Body of an 80 mm servo motor: it bolts to the machine and carries the stator, front bearing and seal. 60,000 a year. Positions are mm behind the flange face; x across, y up.

- Machine: 80 mm square, pilot 70 h7 x 3, four M6 with 12 mm washers on a 90 mm circle, fitted from behind.
- Seal 35 x 5 from -1.5. Bearing 42 x 12 from 5.5, then a bevelled circlip (groove 45.4).
- Steel stator 73.09 across, 29.5 to 65.5, gripped up to 105 °C; its keyway takes a 2 mm pin on top at 62. Coil ends start at 21.8, within 70.6 across; only their supports near the rim reach 20.7.
- End shield at 84: 74 mm register, M3 at (±35.3, ±20.8), 4 mm dowel at (20.8, -35.3).
- Outlet on top at 67: M2 on a 24 mm square. Wire hole 6 mm at x 3.5, 74.6 back; M3 earth at x -6, 61.3 back.
- Loads: 571 N across the bearing, 196 N along it, 7.17 N m. About 95 W leaves through the flange.

Heat and bearing load both end at the flange, so flange and body are one piece with no joint between them. At this volume that means die-cast A380, with its seats turned afterwards.

The stator bore is 73.00 mm, a grip of 0.09 mm. By 105 °C the aluminium has outgrown the steel by about 0.06 mm, so some grip remains. A shoulder at 29.5 mm stops the ring.

The flange is 8 mm thick. A groove of 7 mm radius along each corner lets the M6 screws in from behind, onto spot faces of 12.3 mm for their washers.

The bearing's boss stops just short of the coil ends and is tied to the wall by eight ribs. It runs 3.3 mm past the bearing to hold the circlip's groove, whose rear face is bevelled 15° to match.

Cored pockets 15 mm deep thin the heavy lobes behind the flange. The outlet's M2 holes are blind, 4 mm deep, because only about 5 mm of wall lies under the rear pair.

CAD program (CadQuery, mm):

```python
"""Housing."""

import math
import cadquery as cq

FRAME = 80
FLANGE_T, FLANGE_R, FLANGE_CHAMFER = 8, 6, 0.5
PILOT_D, PILOT_H = 70, 3
BOLT_CIRCLE, BOLT_HOLE, BOLT_SEAT_D, BOLT_SEAT_DEEP = 90, 6.6, 12.3, 0.2  # the seat takes an ISO 7089 washer
FLAT_W, GROOVE_R, GROOVE_LEAN, EDGE_R = 50, 7, 3, 1
RELIEF_W, RELIEF_DEEP = 2, 1
DRAFT, CORE_DRAFT, CAST_R, LEAD_IN = 1, 2.5, 1.5, 0.5
HOUSING_L, FRONT_WALL, FRONT_ROOM_D = 84, 4, 71.4
PILOT_INSIDE_D, SEAL_BOSS_D, SHOULDER_D = 63, 42, 33
FRONT_BOSS_D, FRONT_BOSS_LIP = 48.6, 3.3  # the boss runs on so far behind its bearing, for the circlip's groove
RIB_T, FRONT_RIBS, FRONT_RIB_H = 2, 8, 10
STATOR_RELIEF_W, STATOR_RELIEF_DEEP = 1.5, 0.3
REGISTER_D = 74
REGISTER_LEAD = (0.5, 1.5)
LOBE = (35.3, 20.8)  # middle of the metal between a flat and a groove
DOWEL_D = 4
DOWEL_HOLE_DEEP = 5
POCKET_D = 4.7
FLANGE_POCKET = 15
THREADS = {2: (0.4, 2.3), 2.5: (0.45, 2.7), 3: (0.5, 3.4), 5: (0.8, 5.5), 10: (1, 10.5)}
OUTLET_SCREW, OUTLET_TAP = (2, 6), (3.35, 4)
SHIELD_SCREW, SHIELD_TAP = (3, 12), (7, 8.5)
EARTH_SCREW = (3, 5)
FRONT_BEARING, FRONT_BEARING_AT = (20, 42, 12, 27), 5.5  # 6004
FRONT_SEAT_GRIP = 0.02  # N7
BORE_CLIP_D = 44.1
BORE_CLIP_RIM = 1.2
BORE_CLIP_BEVEL = 15
BORE_CLIP_GROOVE, BORE_CLIP_SLOT = 45.4, 1.3  # at the groove's floor, which the clip doesn't reach
SEAL_OD = 35
SEAL_W = 5
SEAL_BORE_LEAD = (0.3, 0.8)
SEAL_AT = -1.5  # seal and boss lie back from the pilot's face, clear of a hub that is pushed up to the shaft's step
FRONT_BEARING_END = FRONT_BEARING_AT + FRONT_BEARING[2]
FRONT_BOSS_END = FRONT_BEARING_END + FRONT_BOSS_LIP
SLOTS, SHEET, SHEETS, STACK_AT = 12, 0.5, 72, 29.5
STATOR_D = 73
NOTCH_TURN = 7.5
STATOR_PIN_D = 2
STATOR_PIN_AT = 62
STACK_L = SHEETS * SHEET
STACK_END = STACK_AT + STACK_L
SLOT_PITCH = 360 / SLOTS
TOOTH_ANGLES = [90 + NOTCH_TURN + SLOT_PITCH * k for k in range(SLOTS)]
TOP_SLOT = TOOTH_ANGLES[0] - SLOT_PITCH / 2
OUTLET_AT = 67
OUTLET_SCREW_PITCH = 24
PHASE_WAY, EARTH_PLACE = (3.5, 74.6), (-6, 61.3)  # across, and behind the flange face
PHASE_WAY_D = 6


def tan(degrees):
    return math.tan(math.radians(degrees))


def polar(radius, degrees):
    return radius * math.cos(math.radians(degrees)), radius * math.sin(math.radians(degrees))


def turned(point, degrees):
    """A corner, with its radius if it has one, turned about the origin."""
    c, s = polar(1, degrees)
    return (point[0] * c - point[1] * s, point[0] * s + point[1] * c, *point[2:])


def four(x, y):
    return [(x, y), (-x, y), (-x, -y), (x, -y)]


def outline(corners, plane="XY", origin=(0, 0, 0)):
    """A sketch through corners (x, y) or (x, y, radius)."""
    points = [c[:2] for c in corners]
    shape = cq.Sketch().polygon([*points, points[0]])
    for x, y, radius in (c for c in corners if len(c) > 2):
        shape = shape.vertices(cq.selectors.NearestToPointSelector((x, y, 0))).fillet(radius).reset()
    return cq.Workplane(plane, origin=origin).placeSketch(shape)


def revolved(corners):
    """Half a section (radius, z), revolved about z."""
    return outline(corners, "XZ").revolve(360, (0, 0, 0), (0, 1, 0))


def tap_drill(d):
    return d - THREADS[d][0]


def drilled(d, depth):
    """Half the section of a blind hole that goes down from z = 0, with the drill's point."""
    return [(0, 0), (d / 2, 0), (d / 2, -depth), (0, -depth - d / 2 * tan(20))]


def tapped(d, depths):
    return [(0, 0), (d / 2, 0), (d / 2, -depths[0]), (tap_drill(d) / 2, -depths[0]), *drilled(tap_drill(d), depths[1])[2:]]


def cutters(corners, places, plane):
    """The revolved section at each of the places on a plane."""
    tool = revolved(corners).val()
    return cq.Workplane(plane).pushPoints(places).eachpoint(lambda loc: tool.moved(loc), True)


def pocket(depth, d=POCKET_D):
    """Half the section of a cored hole that goes up from z = 0."""
    return [(0, -1), (d / 2 + tan(CORE_DRAFT), -1), (d / 2 - depth * tan(CORE_DRAFT), depth, 1), (0, depth)]


SHIELD_SCREWS, COVER_SCREWS, DOWEL_PLACE = four(*LOBE), four(*LOBE[::-1]), (LOBE[1], -LOBE[0])
BOLTS = [polar(BOLT_CIRCLE / 2, 45 + 90 * k) for k in range(4)]
POWER_LUGS = four(OUTLET_SCREW_PITCH / 2, OUTLET_SCREW_PITCH / 2)
GROOVE_CORNER = (FLAT_W / 2 + FRAME / 2 * tan(GROOVE_LEAN)) / (1 + tan(GROOVE_LEAN))


def frame_section(z):
    """The square frame, with a groove along each corner for the mounting screws."""
    half, edge = FRAME / 2, FLAT_W / 2
    quarter = [(half, edge, EDGE_R), (GROOVE_CORNER, GROOVE_CORNER, GROOVE_R), (edge, half, EDGE_R)]
    return outline([turned(c, 90 * k) for k in range(4) for c in quarter], origin=(0, 0, z))


def groove_relief():
    """The band where a groove meets the flange; it opens toward both flats, for the slides of the die."""
    corner, far = GROOVE_CORNER - RELIEF_DEEP, FRAME / 2 + 1
    edge = corner - (far - corner) * tan(GROOVE_LEAN)
    taper = [(u, (FRAME / 2 - u) * tan(DRAFT)) for u in (FRAME / 4, far)]
    wedge = [(u, FLANGE_T + d) for u, d in taper] + [(u, FLANGE_T + RELIEF_W - d) for u, d in taper[::-1]]
    groove = outline([(far, edge), (far, far), (edge, far), (corner, corner, GROOVE_R + RELIEF_DEEP)]).extrude(2 * FLANGE_T)
    return outline(wedge, "YZ").extrude(FRAME).union(outline(wedge, "XZ").extrude(-FRAME)).intersect(groove)


def housing_outside():
    """Flange and grooved body, solid."""
    flange_end = FLANGE_T + RELIEF_W / 2
    body = (
        cq.Workplane("XY")
        .rect(FRAME, FRAME)
        .extrude(flange_end)
        .edges("|Z")
        .fillet(FLANGE_R)
        .faces("<Z")
        .edges()
        .chamfer(FLANGE_CHAMFER)
        .union(frame_section(flange_end).extrude(HOUSING_L - flange_end))
    )
    relief = groove_relief()
    for k in range(4):
        body = body.cut(relief.rotate((0, 0, 0), (0, 0, 1), 90 * k))
    return body


def front_ribs():
    """The ribs round the front bearing."""
    inner, outer = FRONT_BOSS_D / 2 - 1, STATOR_D / 2
    base, height = FRONT_WALL - 1, FRONT_RIB_H + 1
    root = RIB_T / 2 + height * tan(CORE_DRAFT)
    section = [(-root, base), (root, base), (RIB_T / 2, base + height), (-RIB_T / 2, base + height)]
    rib = outline(section, "YZ", (inner, 0, 0)).extrude(outer - inner)
    return [rib.rotate((0, 0, 0), (0, 0, 1), TOP_SLOT - SLOT_PITCH + 360 / FRONT_RIBS * k) for k in range(FRONT_RIBS)]


def clip_bevel(radius):
    """A point (radius, z) of the cone on which the bore circlip bears in its groove."""
    return radius, FRONT_BEARING_END + BORE_CLIP_RIM + (BORE_CLIP_D / 2 - radius) * tan(BORE_CLIP_BEVEL)


CLIP_GROOVE_AT = clip_bevel(BORE_CLIP_GROOVE / 2)[1] - BORE_CLIP_SLOT
PILOT_RECESS = [(SEAL_BOSS_D / 2, SEAL_AT), (SEAL_BOSS_D / 2 - SEAL_AT * tan(10), 0, 1), (PILOT_INSIDE_D / 2 - PILOT_H * tan(10), 0, 1), (PILOT_INSIDE_D / 2, -PILOT_H)]
FRONT_ROOM = [(FRONT_BOSS_D / 2, FRONT_BOSS_END), (FRONT_BOSS_D / 2 + (FRONT_BOSS_END - FRONT_WALL) * tan(CORE_DRAFT), FRONT_WALL, CAST_R),
              (FRONT_ROOM_D / 2 - (STACK_AT - FRONT_WALL) * tan(DRAFT), FRONT_WALL, CAST_R), (FRONT_ROOM_D / 2, STACK_AT)]

seat, stator, register = (FRONT_BEARING[1] - FRONT_SEAT_GRIP) / 2, STATOR_D / 2, REGISTER_D / 2
seal_end = SEAL_AT + SEAL_W
pilot = revolved([(0, 1), (0, SEAL_AT), *PILOT_RECESS, (PILOT_D / 2 - LEAD_IN, -PILOT_H), (PILOT_D / 2, LEAD_IN - PILOT_H), (PILOT_D / 2, 1)])
bore = revolved([
    (0, SEAL_AT), (SEAL_OD / 2 + SEAL_BORE_LEAD[0], SEAL_AT), (SEAL_OD / 2, SEAL_AT + SEAL_BORE_LEAD[1]), (SEAL_OD / 2, seal_end),  # seal
    (SHOULDER_D / 2, seal_end), (SHOULDER_D / 2, FRONT_BEARING_AT), (seat, FRONT_BEARING_AT),  # bearing
    (seat, CLIP_GROOVE_AT), (BORE_CLIP_GROOVE / 2, CLIP_GROOVE_AT), clip_bevel(BORE_CLIP_GROOVE / 2), clip_bevel(seat),  # circlip
    (seat, FRONT_BOSS_END - LEAD_IN), (seat + LEAD_IN, FRONT_BOSS_END), *FRONT_ROOM,
    (stator + STATOR_RELIEF_DEEP, STACK_AT), (stator + STATOR_RELIEF_DEEP, STACK_AT + STATOR_RELIEF_W), (stator, STACK_AT + STATOR_RELIEF_W),
    (stator, STACK_END + 1), (register, STACK_END + 3),  # stator
    (register, HOUSING_L - REGISTER_LEAD[1]), (register + REGISTER_LEAD[0], HOUSING_L), (0, HOUSING_L)])

housing = housing_outside().union(pilot).cut(bore)
for rib in front_ribs():
    housing = housing.union(rib)

front = cq.Plane((0, 0, 0), (1, 0, 0), (0, 0, 1))
back = cq.Plane((0, 0, HOUSING_L), (1, 0, 0), (0, 0, 1))
top = cq.Plane((0, FRAME / 2, 0), (1, 0, 0), (0, 1, 0))
housing = (
    housing
    .cut(cutters(pocket(FLANGE_POCKET), SHIELD_SCREWS + COVER_SCREWS, front))
    .cut(cq.Workplane(front).pushPoints(BOLTS).circle(BOLT_HOLE / 2).extrude(FLANGE_T))
    .cut(cq.Workplane("XY", origin=(0, 0, FLANGE_T - BOLT_SEAT_DEEP)).pushPoints(BOLTS).circle(BOLT_SEAT_D / 2).extrude(RELIEF_W))
    .cut(cutters(tapped(SHIELD_SCREW[0], SHIELD_TAP), SHIELD_SCREWS, back))
    .cut(cutters(drilled(DOWEL_D, DOWEL_HOLE_DEEP + 1), [DOWEL_PLACE], back))
    .cut(cutters(tapped(OUTLET_SCREW[0], OUTLET_TAP), [(x, y - OUTLET_AT) for x, y in POWER_LUGS], top))
)
for (x, at), d in ((PHASE_WAY, PHASE_WAY_D), (EARTH_PLACE, EARTH_SCREW[0]), ((0, STATOR_PIN_AT), STATOR_PIN_D)):
    housing = housing.cut(cq.Workplane(top).center(x, -at).circle(d / 2).extrude(-FRAME / 8))

result = housing
```
